We need a planet gear for the output stage of a small robot joint, 6,000 a year (four in each of 1,500 joints). It runs between a sun of 26 teeth and a fixed ring gear of 78, both module 0.5 with a 20° pressure angle, on an orbit of 13 mm radius. Their teeth give up 0.015 mm of thickness for backlash, and each mesh may have 0.03 in all.

It turns on a hardened pin, 4 mm h5, through a needle cage 4 x 7 x 7 with needles of 1.5; the needles may have 0.005 to 0.02 of play. Between the carrier's faces there is 7.6 mm, which also holds two thrust washers of 0.2.

At the joint's peak each mesh carries 480 N and the pin 960 N. The load reverses on every tooth as it passes from sun to ring. The gear runs in grease.

An orbit of 13 with a 26-tooth sun leaves 26 teeth for the planet: 0.5 x (26 + 26)/2 = 13. The free width is 7.2 between the washers, so I make the gear 7 wide and keep 0.2 of end play.

At 480 N the tooth root sees about 480/(7 x 0.5 x 0.346) = 400 MPa, alternating, and the needles roll directly in the bore. Both ask for a hard skin on a tough core: 16MnCr5, turned, hobbed, case-hardened and ground. The case is only 0.2 deep, because the teeth are 0.77 thick at the pitch circle and one of 0.4 would harden them through.

The bore is 7.005, ground to H5, which gives the needles their play. That leaves a rim of 2.4 under the roots, about twice the tooth height. The teeth are thinned by 0.015, and the edges are broken by 0.15.

CAD program (CadQuery, mm):

```python
"""Second planet."""

import math
import cadquery as cq

EDGE = 0.15
MODULE, PRESSURE_ANGLE, THINNING = 0.5, 20, 0.015  # each tooth is this much thinner, for backlash
PLANET2_Z = 26
PLANET2_B = 7
PIN_D = 4
NEEDLE_D = 1.5
PLANET_BORE = PIN_D + 2 * NEEDLE_D + 0.005  # with an h5 pin the needles have 0.005 to 0.02 of play


def polar(r, angle):
    return r * math.cos(math.radians(angle)), r * math.sin(math.radians(angle))


def around(count, first=0):
    return [first + 360 * k / count for k in range(count)]


def flank(teeth, inner, outer, thinning, steps=2):
    """One flank of an involute tooth, as (radius, degrees off the tooth's middle) from inner to outer."""
    pitch = MODULE * teeth / 2
    base = pitch * math.cos(math.radians(PRESSURE_ANGLE))
    involute = lambda r: math.tan(a := math.acos(min(base / r, 1))) - a
    half = lambda r: math.degrees((math.pi * MODULE / 2 - thinning) / (2 * pitch) + involute(pitch) - involute(r))
    start = max(inner, base)
    return [(r, half(r)) for r in (start + (outer - start) * k / steps for k in range(steps + 1))]


def toothed(teeth, inner_d, outer_d, thinning):
    """The outline of a spur gear, with a tooth on +x."""
    side = flank(teeth, inner_d / 2, outer_d / 2, thinning)
    outline = cq.Workplane("XY").moveTo(*polar(side[0][0], -side[0][1]))
    for middle in around(teeth):
        up, down = ([polar(r, middle + way * off) for r, off in side] for way in (-1, 1))
        outline = (
            outline.threePointArc(up[1], up[2])
            .threePointArc(polar(outer_d / 2, middle), down[2])
            .threePointArc(down[1], down[0])
            .threePointArc(
                polar(inner_d / 2, middle + 180 / teeth),
                polar(side[0][0], middle + 360 / teeth - side[0][1]),
            )  # round root
        )
    return outline.close()


def tip_d(teeth):
    return MODULE * (teeth + 2)


def root_d(teeth):
    return MODULE * (teeth - 2.5)


def spur(teeth):
    return toothed(teeth, root_d(teeth), tip_d(teeth) + 0.1, THINNING)


def planet(teeth, width):
    return (
        cq.Workplane("XY")
        .circle(tip_d(teeth) / 2)
        .circle(PLANET_BORE / 2)
        .extrude(width)
        .edges("%CIRCLE")
        .chamfer(EDGE)
    )


teeth = PLANET2_Z
width = PLANET2_B

result = planet(teeth, width).intersect(spur(teeth).extrude(width))
```
